- A toy astronaut stands on this leg, and sits with it stretched forward.
- Datum: hip axis in the middle of the figure; x to his left, z up, front is -y; the floor is at z -24.5; mm.
- Pelvis: a wall from x 1.5 to 2.8 with a 5.3 bore on the hip axis, split through the axis so that a headed peg can be laid in. For draft, the wall's inner face comes in to x 1.4 at 3.6 in front of and behind the split. Inside it, stay at x above 0, as the other leg starts there. The pelvis's side is at x 3.8.
- A 5 x 1.5 O-ring lies outside the wall, in an 8.4 recess, and must brake the leg.
- A separate sole, 1.5 thick, closes the foot from below.
- Seated, the leg lies in a well: no part beyond x 21, nor further behind the hip axis than 5.8 at the hip, growing evenly to 13.4 at 18 below it.
- Loads: 67 N pull, 0.45 N m twist.
- Swing: about 90 degrees each way.
- 50,000 a year.

The hip gives little room, so the peg is short: 5 mm across, with a 7.2 mm head 1.25 thick that ends 0.15 mm from the figure's middle. A 67 N pull along the peg shears the head at 67 / (π x 5 x 1.25) = 3.4 MPa. Bending is harder. If the peg alone took the twist, it would reach 37 MPa against 45 for ABS. The same pull down the leg acts at the boot's middle, 7 mm outside the pelvis's wall, and would bend the peg to 67 x 7 / (π x 5³ / 32) = 38 MPa. Pulled outward at the ankle, 18.5 mm below the hip axis, the leg would bend it to 67 x 18.5 / (π x 5³ / 32) = 101 MPa, over twice what ABS bears. So the hip as drawn misses the pull. The peg must be 7 mm across, which brings this to 37 MPa, with an 8.6 mm head and room for it in the pelvis. The bore then grows to 7.3, and a 7 x 1 ring goes in a 9.4 recess, whose floor moves out to x 3.2 to keep the squeeze of a fifth. The twist and both these pulls are the points to test on it.

The leg's inner face stands 1.2 mm from the pelvis's wall. That squeezes the 1.5 mm ring endwise by a fifth, and brakes the leg.

Thigh and boot are one ABS moulding. A core enters through the open foot and leaves walls of about 1.7 mm at the boot, where the sole is welded in. The leg is widest in the plane through hip and ankle, so the mould parts there and both halves draw. Round discs mark the ankle. The boot reaches 12.6 mm behind the hip axis, which fits the well.

The model, in build123d:

```python
"""Left leg."""

import functools
from build123d import *

PEG_D = 5
RING_CORD = 1.5
RING_GAP = 1.2
HIP_Z = 24.5
SHELL = 1.5
PEG_HEAD = (2.2, 1.25)
HIP_WALL = (1.4, 2.8)
BOOT_X, SOLE_H, ANKLE = 9.8, 1.5, (7, 6)
RIGHT, LEFT = FRONT, BACK = -1, 1


def flat(points, plane=Plane.XY, radius=0):
    """A face on the plane through the points, its corners rounded by radius."""
    face = Face(Wire.make_polygon([(*p, 0) for p in points]))
    return plane * (face.fillet_2d(radius, face.vertices()) if radius else face)


def skin(faces, ruled=True):
    return Solid.make_loft([face.outer_wire() for face in faces], ruled)


def level(z):
    return Plane.XY.offset(z)


def oblong(x0, x1, y0, y1, inset=0):
    return [(x0 + inset, y0 + inset), (x1 - inset, y0 + inset), (x1 - inset, y1 - inset), (x0 + inset, y1 - inset)]


def rod(start, end, d, end_d=None):
    """A cylinder, or a cone, from one point to another."""
    way = Vector(end) - Vector(start)
    plane = Plane(start, z_dir=way)
    return Solid.make_cone(d / 2, end_d / 2, way.length, plane) if end_d else Solid.make_cylinder(d / 2, way.length, plane)


def headed_peg(x0, neck, d=PEG_D):
    """The leg's pivot, from x0 toward -x; its head is trapped in the split pelvis."""
    wider, t = PEG_HEAD
    return rod((x0 + 1.5, 0, 0), (x0 - neck - 0.1, 0, 0), d).fuse(rod((x0 - neck, 0, 0), (x0 - neck - t, 0, 0), d + wider, d + wider - 0.6))


def leg_rows(rows, inset=0):
    """Sections of a left leg: height over the floor, centre x, half width, reach forward and back of the hip, corner radius."""
    faces = []
    for z, x, a, front, back, r in rows:
        y, a, front, back = leg_seam(z - HIP_Z), a - inset, front - inset, back - inset
        fore, aft = a - 0.04 * (front + y), a - 0.04 * (back - y)
        face = flat([(x + fore, -front), (x + a, y), (x + aft, back), (x - aft, back), (x - a, y), (x - fore, -front)], level(z - HIP_Z))
        faces.append(face.fillet_2d(max(r - inset, 0.6), [v for v in face.vertices() if abs(v.Y - y) > 1e-3]))
    return faces


def leg_seam(z):
    """The leg is widest in the plane through the hip and the ankle."""
    return ANKLE[0] * min(z, 0) / (ANKLE[1] - HIP_Z)


BOOT = [(SOLE_H, BOOT_X, 6, 10.8, 12.6, 2.4), (6.5, BOOT_X, 5.8, 9.7, 11.6, 2.6), (9.6, BOOT_X - 0.2, 5.3, 6.8, 10.4, 2.8), (11.2, BOOT_X - 0.4, 4.7, 3, 9.2, 2.8)]
THIGH = [(9.5, 9.2, 4.7, 3.4, 9.6, 2.6), (13.5, 9, 5.3, 5.4, 8.6, 3), (19, 8.5, 4.7, 5.5, 6.8, 3),
         (HIP_Z, 8.1, 4.1, 5.1, 5.1, 3), (HIP_Z + 3.1, 8, 3.8, 4, 4, 2.6), (HIP_Z + 4.9, 7.8, 2.8, 2, 2, 1.4)]


def sole_plug(play=0):
    """The mouth of the hollow boot."""
    z, x, a, front, back, r = BOOT[0]
    return skin(leg_rows([(z, x, a, front, back, r), (z + 3, x, a - 0.05, front - 0.05, back - 0.05, r)], SHELL + 0.2 - play))


def leg_core(outset=0):
    """The hollow in boot and thigh"""
    boot = skin(leg_rows([(4.4, BOOT_X, 5.9, 10.2, 12, 2.4), (8.6 + outset, BOOT_X - 0.1, 5.4, 6.6, 10.9, 2.8)], SHELL + 0.2 - outset))
    thigh = skin([flat(oblong(6.3, 12.4, -2.8, 7.6, -outset), level(8.5 - HIP_Z), 1.5), flat(oblong(6.5, 10, -2.4, 2, -outset), level(2.6 + outset), 1.5)])
    return sole_plug(outset).fuse(boot, thigh)


@functools.cache
def leg():
    """The left one; origin on the hip axis, in the figure's middle."""
    y, z = ANKLE[0], ANKLE[1] - HIP_Z
    with BuildPart() as part:
        add([skin(leg_rows(BOOT), False), skin(leg_rows(THIGH), False)])
        add([rod((BOOT_X, y, z), (BOOT_X + s * 6.5, y, z), 7.2, 6.2).fuse(rod((BOOT_X, y, z), (BOOT_X + s * 7.1, y, z), 4.4, 3.6)) for s in (RIGHT, LEFT)])
        face = HIP_WALL[1] + RING_GAP
        add([rod((face, 0, 0), (face + 1.8, 0, 0), PEG_D + 2 * RING_CORD), headed_peg(face, face - HIP_WALL[0])])
        add(leg_core(), mode=Mode.SUBTRACT)
    return part.part


result = leg()
```
